- Job: cross member in the welded deck frame of a field robot. It ties the two long sides together and carries equipment bolted on from above.
- The side members are mild steel, 40 mm high, with inner faces 930 mm apart. Top and bottom must lie flush with them.
- Lengthwise members, 40 mm wide, butt against one face at -150, 150 and 300 mm from mid-length, and against the other at ±300 mm.
- Equipment bolts down with M6 screws on the top centreline at -390, -90, 22, 90 and 210 mm from mid-length. Only the top is reachable, and a flat skin lies on it.
- Load: 1,000 N at mid-length.
- Outdoors, in rain and mud.
- 40 a year.

The neighbours fix a 40 mm height and a 930 mm length, and they are mild steel to be welded. So this is S235 square tube, 40 × 40 × 2 mm, sawn square at both ends.

Taken as simply supported, 1,000 N at mid-length gives 1,000 × 930 / 4 = 232 N·m. With a nut's hole in the top wall the section modulus is about 3,000 mm³, so the stress is near 80 MPa against a yield of 235 MPa. The tube sags about 1 mm.

A 2 mm wall is too thin for an M6 thread, and the inside can't be reached. Five 9 mm holes in the top wall therefore take blind rivet nuts. Each hole is countersunk to 10 mm, so that the nut's small head sits flush and the skin lies flat. The lower wall stays whole.

The part in CadQuery (millimetres):

```python
"""Cross tube."""

import cadquery as cq

TUBE, TUBE_WALL, TUBE_R = 40, 2, 4
FRAME_W = 1010
CROSS_L = FRAME_W - 2 * TUBE
RIVET_HOLE = 9
RIVET_HEAD = 10
CROSS_NUTS = (-390, -90, 22, 90, 210)

bore = (
    cq.Workplane("XY")
    .box(CROSS_L, TUBE - 2 * TUBE_WALL, TUBE - 2 * TUBE_WALL)
    .edges("|X")
    .fillet(TUBE_R - TUBE_WALL)
)

tube = (
    cq.Workplane("XY")
    .box(CROSS_L, TUBE, TUBE)
    .edges("|X")
    .fillet(TUBE_R)
    .cut(bore)
    .faces(">Z")
    .workplane(origin=(0, 0, 0))
    .pushPoints([(x, 0) for x in CROSS_NUTS])
    .cskHole(RIVET_HOLE, RIVET_HEAD, 90, depth=TUBE_WALL)
)

result = tube
```
